This bracket hangs a sprung wheel arm under a robot's chassis, and its position sets the wheel's toe.

Datum: the chassis underside, seen from below, midway between the screws; x runs along the pivot.

- Chassis, 5 mm thick: 6.6 mm holes at (±17.1, 0), and reamed 4.02 mm holes at (-17.1, -8) and (17.1, 8). The second of these varies by 0.07 mm in its distance from the first.
- Pivot pin: 10 mm diameter, 32 mm below the chassis.
- Arm: 22 mm wide over its bush flanges, with an end radius of 13 mm about the pin. It must swing freely, with little side play.
- A cover lies 50 mm below the chassis.
- Worst load: 800 N up at a tyre 50 mm to the side of the bracket's middle.
- Floor splashes.
- Quantity: 600 a year.

Toe depends on how the bracket sits on the chassis, so locating pins do that job and the screws only clamp. A round 4 mm dowel fixes the position. A diamond pin 38 mm away fixes the angle and lets the hole distance vary. Its collar sits in a counterbore 5.5 mm wide and 1.2 deep.

The body is a 46.2 × 24 × 43 mm piece of 6061 bar, sawn and slotted. A 22.2 mm slot gives the arm 0.2 mm of side play between two 12 mm ears. The bridge is 6 mm thick, which leaves 13 mm over the arm's round end. The pin's holes are reamed in line through both ears.

The tyre's 800 N at 50 mm makes 40 N m, or 40 / 0.034 = 1.2 kN on one screw. Each M6 thread is 14 mm deep and its screw enters 11. The ears are wide enough for the thread, with a locating hole beside it. The bracket ends 7 mm above the cover.

The model, in CadQuery:

```python
"""Pivot bracket. Hangs under the chassis; a round dowel places it, and a diamond pin sets the wheel's toe."""

import cadquery as cq

PLATE = 5
CHASSIS_Z = 72
WHEEL_R = 85
ARM_T = 20
PIVOT = (-110, -45)
EAR_T = 12
EAR_THREAD = 14
BUSH_FLANGE = 1
DOWEL = (4, 12)
PITCH = {3: 0.5, 4: 0.7, 5: 0.8, 6: 1, 8: 1.25}
DIAMOND_SEAT = (5.5, 1.2)


def drill(body, places, d, depth):
    return body.cut(cq.Workplane("XY").pushPoints(places).circle(d / 2).extrude(depth))


def tap(body, places, d, depth):
    """A blind thread, with the tap drill's hole three pitches deeper."""
    body = drill(body, places, d - PITCH[d], depth + 3 * PITCH[d])
    return drill(body, places, d, depth)


EAR_GAP = ARM_T + 2 * BUSH_FLANGE + 0.2
EAR_X = (EAR_GAP + EAR_T) / 2
PIVOT_Z = WHEEL_R + PIVOT[1]
PIVOT_DROP = CHASSIS_Z - PIVOT_Z
DOWEL_Y = 8
BRACKET_DOWELS = [(-EAR_X, -DOWEL_Y), (EAR_X, DOWEL_Y)]  # the round dowel, then the diamond pin

height, half = PIVOT_DROP, EAR_X + EAR_T / 2
bracket = (
    cq.Workplane("XY")
    .box(2 * half, 24, height + 11, centered=(True, True, False))
    .cut(cq.Workplane("XY", origin=(0, 0, 6)).box(EAR_GAP, 24, height + 11, centered=(True, True, False)))
)
bracket = (
    bracket.faces(">Z").edges("|Y")
    .filter(lambda e: abs(e.Center().x) < EAR_X)
    .chamfer(1)
)
bracket = bracket.cut(cq.Workplane("YZ").center(0, height).circle(10 / 2).extrude(half, both=True))
bracket = bracket.faces("<X or >X").edges("%CIRCLE").chamfer(0.5)
bracket = drill(bracket, BRACKET_DOWELS, DOWEL[0], DOWEL[1] - PLATE + 2)
bracket = drill(bracket, BRACKET_DOWELS[1:], *DIAMOND_SEAT)
bracket = tap(bracket, [(-EAR_X, 0), (EAR_X, 0)], 6, EAR_THREAD)

result = bracket
```
